The load frame on top of a firefighting robot has two rear posts of 30 mm square stainless tube with 4 mm corner radii, and 470 mm between their inner faces. A round cross-rail, 30 mm in diameter, already joins them near the top. This part is a second tie, with its centre 33 mm below that of the first, and helps to keep the posts square when the loaded robot drives along a 15° side slope. If it had to do that alone, each end would see 40 N m of bending. It gets hosed down after every job and is never painted. One goes on each robot, 30 a year.

A straight tie between two flat faces needs no more than a piece of tube, sawn square at 470 mm. The posts are bare stainless, so I use 304 as well. It welds to them without a change of filler and needs no coating.

The tube is 22 mm across with a 2 mm wall. Its section modulus is 577 mm³, so 40 N m gives 69 MPa, about a third of the yield of 304. It has that reserve even if the upper rail takes no share.

The diameter also suits its place. At 22 mm it just fills the flat of the 30 mm post between its 4 mm corner radii. At the sides a 2 mm fillet weld runs onto the curve, which has fallen away by only 0.5 mm there. It leaves 7 mm of daylight below the upper rail, enough for water to run off and for the two tubes not to rub.

CAD program (build123d, mm):

```python
"""Lower rail."""

from build123d import *

RAIL_X = 250
RAIL_D = 30
RAIL_WALL = 2
LOWER_RAIL_D = 22


def outline(corners):
    """A polygon; a third number rounds that corner."""
    with BuildSketch() as sketch:
        with BuildLine():
            Polyline(*[c[:2] for c in corners], close=True)
        make_face()
        for x, y, radius in (c for c in corners if len(c) == 3):
            fillet(sketch.vertices().sort_by_distance((x, y, 0))[0], radius)
    face = sketch.face()
    return face if face.normal_at().Z > 0 else -face


def profile(rows):
    """Half section of a round piece from (diameter, z); a third number chamfers that corner."""
    corners = [Vector(r[0] / 2, r[1]) for r in rows]
    points = []
    for k, row in enumerate(rows):
        near = [corners[k - 1], corners[(k + 1) % len(rows)]]
        points += [corners[k] + (p - corners[k]).normalized() * row[2] for p in near] if len(row) == 3 else [corners[k]]
    return Plane.XZ * outline([(p.X, p.Y) for p in points])


outside = LOWER_RAIL_D
bore = LOWER_RAIL_D - 2 * RAIL_WALL
length = 2 * RAIL_X - RAIL_D
start = 0

with BuildPart() as part:
    revolve(profile([(bore, start), (outside, start), (outside, start + length), (bore, start + length)]), Axis.Z)

result = part.part
```
